Pillar for a spring motor: it sets the distance between two plates, guides a sliding leg plate at each end, and in one of its two places anchors the mainspring. Datum: midway between the plates.

- Motor plates: inner faces at ±6, 0.5 thick, holes 3.44.
- Leg plates: inner faces at ±7.75, 0.5 thick, with upright slots 2.3 wide. They slide 4 mm, 0.8 times a second, and must neither jam nor come off.
- Washers 4 × 1.7 × 0.3 are available to keep them on.
- The mainspring's loop has a bore of 4.1 and is 7 wide, centred 2.25 from the datum. If the owner overwinds it, it pulls 140 N.
- Legs are fitted after the motor is closed.
- The same pin serves both places; 60,000 a year.

Everything is stacked along one axis and is symmetrical, so the pin steps down from the middle to both ends. C10C wire, extruded at each end in several blows, gives these steps without turning.

The body is 4 mm across and 12 long. Its shoulders hold the plates apart, and the spring's loop goes round it. Overwound, 140 N acts 3.75 mm from the nearer plate, so the bending moment is 140 × 8.25 × 3.75/12 = 361 N mm. That is 57 MPa in the body, well within this steel.

Next come seats of 3.4 mm, which fill the plates' holes and end at ±7.7. The leg plates run on necks 2.2 mm across and 0.6 long, with 0.1 of play both ways.

Tails of 1.6 mm take the washers and are peened over them to 2.4 mm. The neck's step carries the washer, so peening can't pinch the leg plate.

CAD program (CadQuery, mm):

```python
"""Guide pin. A pillar between the motor's plates, whose ends guide both legs and are peened over washers. In one of its two places it anchors the mainspring."""

import cadquery as cq

STEEL = 0.5  # thickness of motor plates and leg plates
GUIDE_X = 7.75
LINK_PLAY = 0.05
PEEN_H = 0.4
PIN_D, PIN_SEAT_D, PIN_BODY_D, PIN_TAIL = 2.2, 3.4, 4, 1.6
WASHER_T = 0.3
END_CHAMFER = 0.15
LEAD_IN = 0.3
FRAME_X = 6
PEEN_SPREAD = 1.5

half = (
    cq.Workplane("XY")
    .circle(PIN_BODY_D / 2)
    .extrude(FRAME_X)
    .faces(">Z")
    .workplane()
    .circle(PIN_SEAT_D / 2)
    .extrude(GUIDE_X - LINK_PLAY - FRAME_X)
    .faces(">Z")
    .edges()
    .chamfer(LEAD_IN)
    .faces(">Z")
    .workplane()
    .circle(PIN_D / 2)
    .extrude(STEEL + 2 * LINK_PLAY)
    .faces(">Z")
    .workplane()
    .circle(PIN_TAIL / 2)
    .extrude(WASHER_T)
    .faces(">Z")
    .workplane()
    .circle(PIN_TAIL * PEEN_SPREAD / 2)
    .extrude(PEEN_H)
    .faces(">Z")
    .edges()
    .chamfer(END_CHAMFER)
)

result = half.union(half.mirror("XY"))
```
